A full litter bag makes a swimming robot tail-heavy. Add lift near the tail, in a space that holds only a peg and two screw heads. Distances run forward from the front face of the tail's flat lid.

- Lift wanted: at least 0.5 N in sea water of 1.025 kg/L.
- The space ends 15 mm ahead of the lid, at the bag's end cap. Its round wall widens from radius 40 mm at 1 mm to 46.5 mm at 14 mm.
- Water passes ten holes in the lid, which lie within radius 18.7 mm; these stay open.
- A peg in the lid's middle, up to 12 mm across, runs forward into the end cap.
- Two lid screws, with heads 5.5 mm across, sit at radius 32.5 mm on opposite sides and are driven from the front.
- Depth 10 m, or 0.1 MPa; traces of fuel.
- 40 a year.

Closed-cell PET foam of 70 kg/m³ is light, bears fuel and has a strength of 750 kPa against 100 kPa at depth. Epoxy paint seals its cut cells.

The float is a ring 14 mm thick that fills the space and leaves about 1 mm to the end cap and to the wall. It is 88 mm across for the front 3 mm, then tapers to 77 mm at the lid, along with the wall. A 38 mm bore keeps the water holes open, and two 7 mm holes let the lid's screws and their driver through.

That leaves about 60 cm³: 0.060 × (1.025 − 0.07) × 9.81 = 0.56 N of lift.

The cone rules out a plain cut from sheet. The foam is taped down and milled from one side: holes, bore and rim first, then the cone in circles with a ball mill. It is glued to the lid.

CAD program (build123d, mm):

```python
"""Tail float. Its front face is z = 0, and Z runs aft to the lid at z = 14."""

from build123d import *

LID_SCREW_R = 32.5
TAIL_FLOAT_BORE_R, TAIL_FLOAT_BACK_R, TAIL_FLOAT_R, TAIL_FLOAT_T, TAIL_FLOAT_LAND, TAIL_FLOAT_HOLE = 19, 38.5, 44, 14, 3, 7


def outline(points, plane=Plane.XY):
    """A closed sketch through points; an inner list is a smooth curve."""
    runs = [p if isinstance(p, list) else [p] for p in points]
    with BuildSketch(plane) as sketch:
        with BuildLine():
            for run, following in zip(runs, runs[1:] + runs[:1]):
                if len(run) > 1:
                    Spline(*run)
                if run[-1] != following[0]:
                    Line(run[-1], following[0])
        make_face()
    return sketch.sketch


def lathe(points):
    """The half section of a round piece about Z, from (radius, height) points."""
    return outline(points, Plane.XZ)


def spots(angles, *points):
    """Places on a cross plate, from (across, radius) at each angle."""
    return [Rot(0, 0, a) * Pos(*p) for a in angles for p in points]


with BuildPart() as foam:  # on its long arm it takes half of a full catch's moment
    revolve(lathe([(TAIL_FLOAT_BORE_R, 0), (TAIL_FLOAT_R, 0), (TAIL_FLOAT_R, TAIL_FLOAT_LAND), (TAIL_FLOAT_BACK_R, TAIL_FLOAT_T), (TAIL_FLOAT_BORE_R, TAIL_FLOAT_T)]), Axis.Z)
    with Locations(*spots((0, 180), (0, LID_SCREW_R))):
        Hole(TAIL_FLOAT_HOLE / 2)

result = foam.part
```
